A washer's pump filter sits under a removable cover with a flat flange 1 mm thick and 9 mm wide, which slides down against a flat steel plate. Three of this part hold the flange: one along each upright side, 0.5 mm clear of its edge, and one under its lower edge as the end stop. Foam behind the cover pushes it away from the plate with a few newtons. Measured outward from the flange's edge, the plate stays flat for only 14.4 mm at the bottom. Gritty detergent flows past, and the cover comes out for rinsing without tools. The need is 60,000 a year.

Side guide and end stop can be the same piece: a strip with a step in it. The foot is welded to the plate, a short ramp lifts the sheet, and a lip reaches back over the flange.

The lip's underside stands 1.8 mm off the plate. Over a 1 mm flange that leaves 0.8 mm for paint and grit, and the foam takes up the slack by pressing the flange against the lip. The lip covers 4 to 5 mm of the 9 mm flange. The ramp, 3 mm long, is where the flange's lower edge stops.

The foot is 11 mm wide, enough for spot welds. Ramp and foot together take 14 mm, just inside the flat. Each rail is 64 mm long. A progressive die joggles and parts it from 1 mm DC01, and it is powder coated after welding.

The model, in OpenSCAD:

```openscad
// Filter rail. The filter cover's edge meets it at y = 0.

$fn = 96;

SHEET = 1;
RAIL_L = 64;
RAIL_FOOT = 11;
RAIL_LIP = 5;
RAIL_GAP = 1.8;
RAIL_RAMP = 3;

function arc(centre, r, from, to) =
    let (steps = ceil($fn * abs(to - from) / 360))
    [for (i = [0:steps])
        let (a = from + (to - from) * i / steps)
        centre + r * [cos(a), sin(a)]];

// Section of bent sheet with inside radius r. The metal lies above the lip, ramp and foot lines.
module strip(t, r) {
    bend = atan2(RAIL_GAP, RAIL_RAMP);
    lip_bend = [-r * tan(bend / 2), RAIL_GAP - r];
    foot_bend = [RAIL_RAMP + (r + t) * tan(bend / 2), r + t];

    polygon(concat(
        // lower face, from lip to foot
        [[-RAIL_LIP, RAIL_GAP]],
        arc(lip_bend, r, 90, 90 - bend),
        arc(foot_bend, r + t, 270 - bend, 270),
        [[RAIL_RAMP + RAIL_FOOT, 0]],
        // upper face, from foot to lip
        [[RAIL_RAMP + RAIL_FOOT, t]],
        arc(foot_bend, r, 270, 270 - bend),
        arc(lip_bend, r + t, 90 - bend, 90),
        [[-RAIL_LIP, RAIL_GAP + t]]
    ));
}

rotate([90, 0, 90])
    linear_extrude(height = RAIL_L, center = true)
        strip(SHEET, SHEET);
```
